Please design the strut that holds a mower's steering head out from its frame corner. Both are upright aluminium tubes, 246 mm apart between axes: the head is 65 mm in diameter and spans heights 514 to 590 mm; the corner tube is 50 mm and spans 385 to 584 mm.

An aluminium plate also joins the two above, with its underside at 570 mm; it is welded on after the strut. Below the head a leg turns full circle. It reaches up to 518 mm within 45 mm of the steering axis, up to 503 mm out to 82 mm, and up to 497 mm out to 113 mm from it. Stay clear of it.

On a steep bank the leg bends the head with about 700 Nm, in any direction. Plate and strut share that. The place is wet and dusty. Yearly need: 600.

With a plate above, the best help is a member that drops away from it toward the frame. At the head the strut sits close under the plate; at the corner tube it is about 85 mm below the plate's middle, so the two work as a triangle. The slope is 16°. At that angle its underside passes the turning leg by about 5 mm at 113 mm out and 3 mm at the screw heads near the axis, so a steeper one would soon touch.

It is 40 × 40 × 5 mm square tube in 6061, which welds to both neighbours. Alone it would see 700,000 / 7,290 = 96 MPa, too near the limit of welded 6061 for comfort, so the plate's share matters.

Sawn tube needs no tooling. Both ends are mitred to stand upright and coped to 65 and 50 mm. The outer edges of the side walls stop 1 to 2 mm short of the round tubes, which leaves a gap for the weld. At the head the strut's top is only 2 to 4 mm under the plate, so its seam there must be welded before the plate goes on.

The part in CadQuery (millimetres):

```python
"""Arm brace. The tube lies along x, with the frame toward -x; both ends are mitred and coped to their upright tubes.

The origin is on the steering axis, at a height of 555 mm. In place the piece is tilted 16 degrees about y, so that its frame end drops."""

from math import hypot
import cadquery as cq

LEG = 512  # steering axes from the middle, both ways
HEAD_D = 65
GUIDE = 338
GUIDE_D = 50
ARM = hypot(LEG - GUIDE, LEG - GUIDE)
RAIL = 40
RAIL_WALL = 5
BRACE_SLOPE = 16
BRACE_ENDS = (17, 27)

level = cq.Workplane("XY").transformed(rotate=(0, BRACE_SLOPE, 0))

span = (
    level.moveTo((BRACE_ENDS[0] - ARM - BRACE_ENDS[1]) / 2, 0)
    .rect(ARM - sum(BRACE_ENDS), 2 * RAIL)
    .extrude(ARM, both=True)
)
head = level.circle(HEAD_D / 2).extrude(ARM, both=True)
guide = level.moveTo(-ARM, 0).circle(GUIDE_D / 2).extrude(ARM, both=True)

result = (
    cq.Workplane("YZ")
    .rect(RAIL, RAIL)
    .rect(RAIL - 2 * RAIL_WALL, RAIL - 2 * RAIL_WALL)
    .extrude(-2 * ARM)
    .intersect(span)
    .cut(head)
    .cut(guide)
)
```
